One lever joins three forces on the output shaft of a breaker's spring drive. A cam pushes it closed, a latch holds it there, and a spring pulls it open.

The shaft is a hexagon, 22 mm across flats, with a corner at 0°. Angles run anticlockwise from the right, seen from the front, with the breaker open. Three pins, 10 mm at their seats and pressed in, overhang the lever:

- cam roller: 66 mm out at 172°, 1.15 kN
- latch roller: 55 mm at 336°, 1.4 kN
- opening spring: 48 mm at 108°, 630 N

Closing turns it 36° clockwise, 10,000 times. At both ends a 14 mm round stop will be set against a flank, 32 mm out. We build 1,500 a year.

The two rollers run behind the lever and the spring pulls in front of it, but all three pins can be seated in one layer, so a flat plate does the job: C45, 12.7 mm thick, cut by laser. The pin holes are reamed, and the hexagon is broached to 22.05 to slide on the shaft. At 1,500 a year this needs no forging die.

The thickness comes from the overhung pins, which get a pressed seat longer than their diameter. Each hole has 5 mm of metal round it.

The arms taper from 36 mm wide at the shaft to 20 at the pins, following the bending moment. On the cam's arm, 1.15 kN acts 45 mm beyond the hub's edge; the section there, 31 × 12.7, sees about 25 N/mm². The straight flanks give the round stops a clean face. A hub of 42 mm leaves 8 mm outside the hexagon's corners.

The model, in CadQuery:

```python
"""Output lever."""

import math
import cadquery as cq


def polar(r, angle):
    return (r * math.cos(math.radians(angle)), r * math.sin(math.radians(angle)))


PL13 = 12.7
RUN = 0.05
PIN_D = 10
HEX = 22
HEX_HOLE = HEX + RUN  # a hexagon broach cuts over its size
ROLLER_ARM = 66
ROLLER_ANGLE = 172
HOLD_ARM, HOLD_ANGLE, OPENING_ARM, OPENING_ANGLE = 55, 336, 48, 108
LEVER_ROOT = 18
LEVER_TIP = 10


def arm(length, angle, r1, r2):
    """Two circles and their tangents, from the origin out to the given angle."""
    x = (r1 - r2) / length
    y = math.sqrt(1 - x**2)
    return (
        cq.Workplane("XY")
        .moveTo(r1 * x, -r1 * y)
        .lineTo(length + r2 * x, -r2 * y)
        .threePointArc((length + r2, 0), (length + r2 * x, r2 * y))
        .lineTo(r1 * x, r1 * y)
        .threePointArc((-r1, 0), (r1 * x, -r1 * y))
        .close()
        .extrude(PL13)
        .rotate((0, 0, 0), (0, 0, 1), angle)
    )


ROLLER_PINS = [polar(ROLLER_ARM, ROLLER_ANGLE), polar(HOLD_ARM, HOLD_ANGLE)]
OPENING_PIN = polar(OPENING_ARM, OPENING_ANGLE)

lever = cq.Workplane("XY").circle(21).extrude(PL13)
for length, angle in (
    (ROLLER_ARM, ROLLER_ANGLE),
    (HOLD_ARM, HOLD_ANGLE),
    (OPENING_ARM, OPENING_ANGLE),
):
    lever = lever.union(arm(length, angle, LEVER_ROOT, LEVER_TIP))

pin_holes = (
    cq.Workplane("XY")
    .pushPoints([*ROLLER_PINS, OPENING_PIN])
    .circle(PIN_D / 2)
    .extrude(PL13)
)
hex_hole = (
    cq.Workplane("XY")
    .polygon(6, HEX_HOLE / math.cos(math.radians(30)))
    .extrude(PL13)
)

result = lever.cut(pin_holes).cut(hex_hole)
```
